Needed: 2,000 a year of the part that carries a tube tray and rocks it 25° each way, 25 times a minute. Datum: rocking axis, midway between the ends; mm.

- Pivots: flanged bushes, 8 outside, seated 3 deep, with their flange seats 252 apart.
- Tray: 290 × 114, underside 29.5 above the axis, held by three M4 screws on the centre line at −105, 0 and 105.
- Drive: a pin with a 4.02 × 5 spigot on the left ear's inner side, 10.6 behind the axis and 13.3 below it.
- Earth lead: an M4 thread in the right end, 10 above the axis.
- Below: a roof peaking 21 above the axis. The ends pass through slots 11 wide and 40 long.
- Load: a 100 N hand on the tray's edge, 56 from centre, held by up to 400 N at the drive pin.
- Drips of ethanol or dilute bleach.

A flat bed with an ear at each end does the whole job, so this is one U of 5 mm 5052-H32, laser cut and bent. The sheet is thick enough for M4 threads and for the pressed spigot's full 5 mm.

The ears are 20 mm wide, to swing within the 40 mm slots. The left one has an arm, 11 mm wide, out to the drive pin, 17 mm from the axis.

The bed widens to 36 mm under the tray. A hand on the edge tips the tray about the bed's side, and the screws hold it with 100 × 38 / 18 = 211 N; a 20 mm bed would ask 460 N. The widening is 220 mm long and stops 16 mm short of each ear's outer face, clear of the bend, whose inner radius is 6.5 mm.

The 8 mm bush holes are reamed in line after bending, since the bends would spoil their alignment.

Bleach pits bare 5052, so the cradle is powder coated after bending, with the holes, the threads and the earth lead's seat masked.

The model, in CadQuery:

```python
"""Cradle, powder coated but for its holes, its threads and the earth lead's seat."""

from math import cos, radians, sin
import cadquery as cq

SPAN = 296  # between the housings
TRAY_H = 29.5
TRAY_SCREWS = (-105, 0, 105)
CRADLE_W, CRADLE_T, CRADLE_BEND, EAR_GAP, ARM_END = 20, 5, 6.5, 22, 11
BOND_Z = 10  # the earth post in the right ear
BED_L, BED_W = 226, 36  # the cradle is widened under the tray; the round ends meet its 20 mm strip 220 apart
ARM_L = 17
ARM_ANGLE = -51.5
PIN_HOLE = 4
BUSH_HOLE = 8


def polar(length, angle):
    return length * cos(radians(angle)), length * sin(radians(angle))


def rounded(length, width, top, radius):
    """A block from the top of the ears up, with its two upper ends rounded."""
    return (
        cq.Workplane("XY", origin=(0, 0, CRADLE_W / 2))
        .box(length, width, top - CRADLE_W / 2, centered=(True, True, False))
        .edges("|Y and >Z")
        .fillet(radius)
    )


def ear(x, arm):
    """The end of the cradle round its bush; the left one has an arm for the link's pin."""
    plate = (
        cq.Workplane("YZ", origin=(x, 0, 0))
        .circle(CRADLE_W / 2)
        .extrude(CRADLE_T)
        .moveTo(0, CRADLE_W / 4)
        .rect(CRADLE_W, CRADLE_W / 2)
        .extrude(CRADLE_T)
    )
    if arm:
        plate = (
            plate.moveTo(*polar(ARM_L / 2, ARM_ANGLE))
            .slot2D(ARM_L + ARM_END, ARM_END, ARM_ANGLE)
            .extrude(CRADLE_T)
        )
    return plate


end = SPAN / 2 - EAR_GAP
bed = cq.Workplane("XY", origin=(0, 0, TRAY_H)).slot2D(BED_L, BED_W).extrude(-CRADLE_T)

cradle = (
    rounded(2 * end, CRADLE_W, TRAY_H, CRADLE_BEND + CRADLE_T)
    .cut(rounded(2 * (end - CRADLE_T), BED_W, TRAY_H - CRADLE_T, CRADLE_BEND))
    .union(bed)
    .union(ear(-end, arm=True))
    .union(ear(end - CRADLE_T, arm=False))
)

# bushes and the link's pin
cradle = (
    cradle.copyWorkplane(cq.Workplane("YZ", origin=(-end, 0, 0)))
    .circle(BUSH_HOLE / 2)
    .cutThruAll()
    .pushPoints([polar(ARM_L, ARM_ANGLE)])
    .circle(PIN_HOLE / 2)
    .cutBlind(CRADLE_T)
)

# M4
cradle = (
    cradle.copyWorkplane(cq.Workplane("XY", origin=(0, 0, TRAY_H)))
    .pushPoints([(x, 0) for x in TRAY_SCREWS])
    .hole(4, CRADLE_T)
    .copyWorkplane(cq.Workplane("YZ", origin=(end, 0, 0)))
    .pushPoints([(0, BOND_Z)])
    .hole(4, CRADLE_T)
)

result = cradle
```
